The compressor sits between a valve's stem and its rubber-backed diaphragm. It presses the seat shut and keeps the stem from turning. Heights are from the seat's lowest point, valve shut.

- Rubber: its free top is a 50 mm radius sphere, lowest at 5, which from radius 20.8 rolls over at 11 mm radius into a flat rim at 10.5. In the middle is a flat hump at 10, whose 60 degree flanks meet its top at radius 9.3, before rounding. Press 0.9 mm into it along the seat line and over the hump; elsewhere only back it against 6 bar.
- Bonnet: eight guide slots 45 degrees apart, from radius 17 to 26. At their lower end, at 9.3, the two over the seat line are 7 mm wide, the others 4.6 mm; draft narrows them all by 0.5 mm up to 34.2.
- Stem: a 14 mm hexagon, its end at 19, with a 3 x 20 mm cross pin at 22.
- Diaphragm stud: 6.5 mm shank; its 8 mm square nut, from 13.2 to 17.2, needs 1.2 mm of float below.
- Drive nut: its underside is at 34.5; the compressor rises 8 mm.

Thrust is 2,100 N, and torque up to 4 N m at the open stop. It stays dry. 5,000 a year.

Stiffness matters most here, since any bending takes squeeze off the seat. Glass-filled PPS gives it, and as the piece stays dry the filler does no harm. It is injection moulded along the axis, with two side cores for the pin's hole.

A 21 mm hub carries eight fins out to radius 25. The two over the seat are 6 mm thick and, with the hub's pad, reach 0.9 mm into the rubber. The other six are 3.6 mm thick and just touch it. All have 0.5 mm a side at height 17.8 when shut. Fins and slots both have draft, so at the fins' tops this falls to 0.24 mm when raised, which still runs free.

The stem's hexagon stands on the floor of its pocket, which takes 2,100 N at about 22 MPa. The pin's hole is 3.3 mm, so the pin only lifts. Below, an 8.4 mm square pocket keeps the nut from turning and lets it float above a 2.9 mm web. The top is at 26.2, 0.3 mm short of the drive nut when raised.

The model, in FreeCAD:

```python
"""Compressor. The wide bar and the hub's pad press the rubber along the whole weir; the six thin fins only back it against the line's pressure."""

import math

import FreeCAD as App
import Part
from FreeCAD import Vector

DRAFT, BORE_DRAFT = 1, 0.6
LEAN, BORE_LEAN = math.tan(math.radians(DRAFT)), math.tan(math.radians(BORE_DRAFT))
PLAY = 0.2  # a side, between mouldings
LEDGE_R = 31
BOWL_R, BOWL_DEPTH, BOWL_BLEND = 55, 5.5, 6  # spherical seat
SKIN_T, BACKING_T, SQUEEZE = 1, 4, 0.9
NIPPLE_R, NIPPLE_H, NIPPLE_SLOPE, NIPPLE_BLEND = 7, 6, 60, 2
SHANK_D = 6.5
STUD_NUT_AF = 8
WEB_Z = 12
COMPRESSOR_H, HUB_R, HUB_Z, PAD_R, STEM_SEAT = 26.2, 10.5, 17, 6.5, 19
FINS = 8
FIN_L = 20.5
FIN_T = 3.6
FIN_R = 25
BAR_T = 6
PIN_Z = 3
PIN_CLEAR = 3.3
STEM_TURN = 180 / FINS - 90
STEM_AF = 14

ORIGIN, UP = Vector(0, 0, 0), Vector(0, 0, 1)


def lathe(*points):
    """A solid of revolution from a straight-sided half section in the XZ plane."""
    outline = [Vector(x, 0, z) for x, z in points]
    return Part.Face(Part.makePolygon(outline + outline[:1])).revolve(ORIGIN, UP, 360)


def arc(centre, start, end):
    """The shorter arc about centre from start to end."""
    middle = (start - centre) + (end - centre)
    middle.normalize()
    return Part.Arc(start, centre + middle * (start - centre).Length, end).toShape()


def above_seat(gap, radius=LEDGE_R, height=40):
    """The room that lies more than gap above the seat, whose lowest point is at z = 0; it also clears the diaphragm's nipple."""
    ball, ledge = BOWL_R - gap, BOWL_DEPTH + gap
    bowl = Vector(0, 0, BOWL_R)
    slope = math.radians(NIPPLE_SLOPE)
    uphill = Vector(-math.cos(slope), 0, math.sin(slope))
    outward = Vector(math.sin(slope), 0, math.cos(slope))

    cover = gap - SKIN_T
    brow, top = NIPPLE_R + cover * math.tan(slope / 2), NIPPLE_H + cover
    root = brow + top / math.tan(slope)

    # centres of the blends at the nipple's brow, at its root and at the bowl's lip
    brow_blend = 1 + cover / 2
    brow_centre = Vector(brow - brow_blend * math.tan(slope / 2), 0, top - brow_blend)
    start = Vector(root, 0, 0) + outward * NIPPLE_BLEND
    offset = start - bowl
    along = offset.dot(uphill)
    reach = -along - math.sqrt(along**2 - offset.dot(offset) + (ball - NIPPLE_BLEND) ** 2)
    root_centre = start + uphill * reach
    lip_z = BOWL_DEPTH - BOWL_BLEND
    lip_centre = Vector(math.sqrt((BOWL_R + BOWL_BLEND) ** 2 - (BOWL_R - lip_z) ** 2), 0, lip_z)

    p1 = Vector(0, 0, top)
    p2 = brow_centre + UP * brow_blend
    p3 = brow_centre + outward * brow_blend
    p4 = root_centre - outward * NIPPLE_BLEND
    p5 = bowl + (root_centre - bowl) * (ball / (ball - NIPPLE_BLEND))
    p6 = bowl + (lip_centre - bowl) * (ball / (BOWL_R + BOWL_BLEND))
    p7 = Vector(lip_centre.x, 0, ledge)
    p8 = Vector(radius, 0, ledge)
    p9 = Vector(radius + (height - ledge) * BORE_LEAN, 0, height)
    p10 = Vector(0, 0, height)
    half = Part.Wire([
        Part.makeLine(p1, p2),
        arc(brow_centre, p2, p3),
        Part.makeLine(p3, p4),
        arc(root_centre, p4, p5),
        arc(bowl, p5, p6),
        arc(lip_centre, p6, p7),
        Part.makeLine(p7, p8),
        Part.makeLine(p8, p9),
        Part.makeLine(p9, p10),
        Part.makeLine(p10, p1),
    ])
    return Part.Face(half).revolve(ORIGIN, UP, 360)


def rounded_rectangle(length, width, radius, x, z):
    """A wire parallel to the XY plane, centred on (x, 0, z)."""
    a, b = length / 2 - radius, width / 2 - radius
    corners = [
        Part.makeCircle(radius, Vector(x + i * a, j * b, z), UP, angle, angle + 90)
        for i, j, angle in ((1, 1, 0), (-1, 1, 90), (-1, -1, 180), (1, -1, 270))
    ]
    edges = []
    for k, corner in enumerate(corners):
        following = corners[(k + 1) % 4]
        edges += [corner, Part.makeLine(corner.Vertexes[-1].Point, following.Vertexes[0].Point)]
    return Part.Wire(edges)


def fins(places, thickness, squeeze):
    """Fins of the compressor, counted from the weir; their feet follow the backing."""
    middle, shrink = FIN_R - FIN_L / 2, COMPRESSOR_H * BORE_LEAN
    foot = rounded_rectangle(FIN_L - 2 * shrink, thickness - 2 * shrink, 0.8 - shrink, middle, 0)
    head = rounded_rectangle(FIN_L, thickness, 0.8, middle, COMPRESSOR_H)
    blade = Part.makeLoft([foot, head], True, True)
    room = above_seat(SKIN_T + BACKING_T - squeeze)
    return [blade.rotated(ORIGIN, UP, 90 - STEM_TURN + k * 360 / FINS).common(room) for k in places]


def pocket(sides, flat, z, turn=0):
    """A regular pocket that widens upwards from z; flat is its radius to a flat there."""
    wires = []
    for rise in (0, COMPRESSOR_H):
        r = (flat + rise * BORE_LEAN) / math.cos(math.pi / sides)
        angles = [math.radians(turn + k * 360 / sides) for k in range(sides)]
        points = [Vector(r * math.cos(a), r * math.sin(a), z + rise) for a in angles]
        wires.append(Part.makePolygon(points + points[:1]))
    return Part.makeLoft(wires, True, True)


pad = NIPPLE_H + BACKING_T - SQUEEZE
compressor = lathe((0, pad), (PAD_R, pad), (HUB_R - (COMPRESSOR_H - HUB_Z) * LEAN, HUB_Z), (HUB_R, COMPRESSOR_H), (0, COMPRESSOR_H))
compressor = compressor.multiFuse(fins((0, 4), BAR_T, SQUEEZE) + fins((1, 2, 3, 5, 6, 7), FIN_T, 0)).removeSplitter()
# the stud's nut floats here: it can be pulled, but never pushed
compressor = compressor.cut(pocket(4, STUD_NUT_AF / 2 + PLAY, WEB_Z, 45))
# keeps the stem from turning
compressor = compressor.cut(pocket(6, (STEM_AF + PLAY) / 2, STEM_SEAT))
compressor = compressor.cut(Part.makeCylinder(SHANK_D / 2 + PLAY, COMPRESSOR_H))
compressor = compressor.cut(Part.makeCylinder(PIN_CLEAR / 2, 2 * FIN_R, Vector(0, -FIN_R, STEM_SEAT + PIN_Z), Vector(0, 1, 0)))

result = compressor.removeSplitter()
Part.show(result)
```
